A toothed belt joins a motor to a ball screw behind an aluminium end plate. It needs a guard against fingers and spatter, in damp air. Datum: the plate's rear face at the screw's axis; y runs toward the motor.

- Over the belt, the screw pulley is 72.3 mm across. The motor pulley's flanges are 53.6 mm across at y 144.5, and it moves 2.5 mm either way for tensioning. Everything on the shafts ends within 46 mm of the plate.
- Motor screws with nuts and 20 mm washers stand 14 mm high at y 86 and 203, z ±58, and move with the motor.
- M5 threads, 10.5 mm deep: (−39, ±21), (110, ±69.5), (214.5, ±30).
- The plate closes the guard's open side. It spans y −45 to 221 and z ±76, but around the screw, up to about y 20, only z −59 to 42.5.
- Stay within y −65 to 230, z ±80, and 65 mm behind the plate.
- The rating plate needs four M4 threads, 42 × 50 mm apart, on the side away from the motor.
- 300 a year.

With no moulding or casting tool at 300 a year, the cover is hollowed from thick aluminium plate. It is 56 mm deep outside and 50 mm inside, which leaves a 6 mm back and 4 mm behind the shaft ends.

The hollow follows the belt, with nearly 3 mm beside the screw pulley. Its walls stay thick enough to take the long M5 screws, whose heads sink 5 mm into the back. Where the motor's nuts would meet a wall there are pockets 27 mm across and 17 mm deep. A 20 mm washer that moves 2.5 mm each way needs 25 mm of that.

The side away from the motor is a flat wall, with the four M4 threads 7 mm deep. The rear rim has a 1.5 mm chamfer, since people and hoses brush against it. The cover carries no load.

CAD program (CadQuery, mm):

```python
"""Belt cover. The origin is the brief's datum: X is the brief's y, Y is its z, and the cover lies behind the plate at negative Z."""

import cadquery as cq

SIDES = (-1, 1)
PITCH = 0.7  # M4
CLEAR = 5.5  # M5
SEAT = 10  # counterbores
MOTOR_Y = 144.5
CASE_Z, CASE_END, COVER_T, COVER_DEPTH = 76, 221, 56, 50
COVER_OUTLINE = [(-55, -54, 2), (28, -54, 12), (50, -CASE_Z, 3), (CASE_END, -CASE_Z, 10), (CASE_END, CASE_Z, 10), (50, CASE_Z, 3), (28, 54, 12), (-55, 54, 2)]
COVER_ROOM = [(-39, -39, 38), (42, -39, 15), (66, -63, 12), (208, -63, 12), (208, 63, 12), (66, 63, 12), (42, 39, 15), (-39, 39, 38)]
COVER_SCREWS = [(y, s * z) for y, z in ((-39, 21), (110, 69.5), (214.5, 30)) for s in SIDES]
COVER_SEAT, NUT_ROOM = 5, (27, 17)  # the motor's nuts lie in pockets
TAP_D, TAP_DEPTH = 4, 7


def raise_outline(corners, depth):
    """A prism from z = -depth to 0 through corners (x, y, radius)."""
    body = cq.Workplane("XY").polyline([c[:2] for c in corners]).close().extrude(-depth)
    for x, y, radius in corners:
        body = body.edges(cq.selectors.NearestToPointSelector((x, y, -depth / 2))).fillet(radius)
    return body


body = raise_outline(COVER_OUTLINE, COVER_T).faces("<Z").edges().chamfer(1.5)
body = body.cut(raise_outline(COVER_ROOM, COVER_DEPTH))

# pockets for the motor's nuts
body = (
    body.copyWorkplane(cq.Workplane("XY", origin=(MOTOR_Y, 0, 0)))
    .polarArray(82.5, 45, 360, 4)
    .circle(NUT_ROOM[0] / 2)
    .cutBlind(-NUT_ROOM[1])
)

# counterbored cover screws, from the outer face
outside = cq.Workplane("XY", origin=(0, 0, -COVER_T))
body = body.copyWorkplane(outside).pushPoints(COVER_SCREWS).circle(CLEAR / 2).cutBlind(COVER_T)
body = body.copyWorkplane(outside).pushPoints(COVER_SCREWS).circle(SEAT / 2).cutBlind(COVER_SEAT)

# tapped holes for the rating plate
core = (TAP_D - PITCH) / 2
end = TAP_DEPTH + 3 * PITCH
tap = (
    cq.Workplane("XZ")
    .polyline([(0, 0), (TAP_D / 2, 0), (TAP_D / 2, TAP_DEPTH), (core, TAP_DEPTH), (core, end), (0, end + 0.3 * 2 * core)])
    .close()
    .revolve(360, (0, 0, 0), (0, 1, 0))
    .val()
)
taps = (
    cq.Workplane("YZ", origin=(COVER_OUTLINE[0][0], 0, -COVER_T / 2))
    .rarray(50, 42, 2, 2)
    .eachpoint(lambda loc: tap.moved(loc), useLocalCoordinates=True)
)

result = body.cut(taps)
```
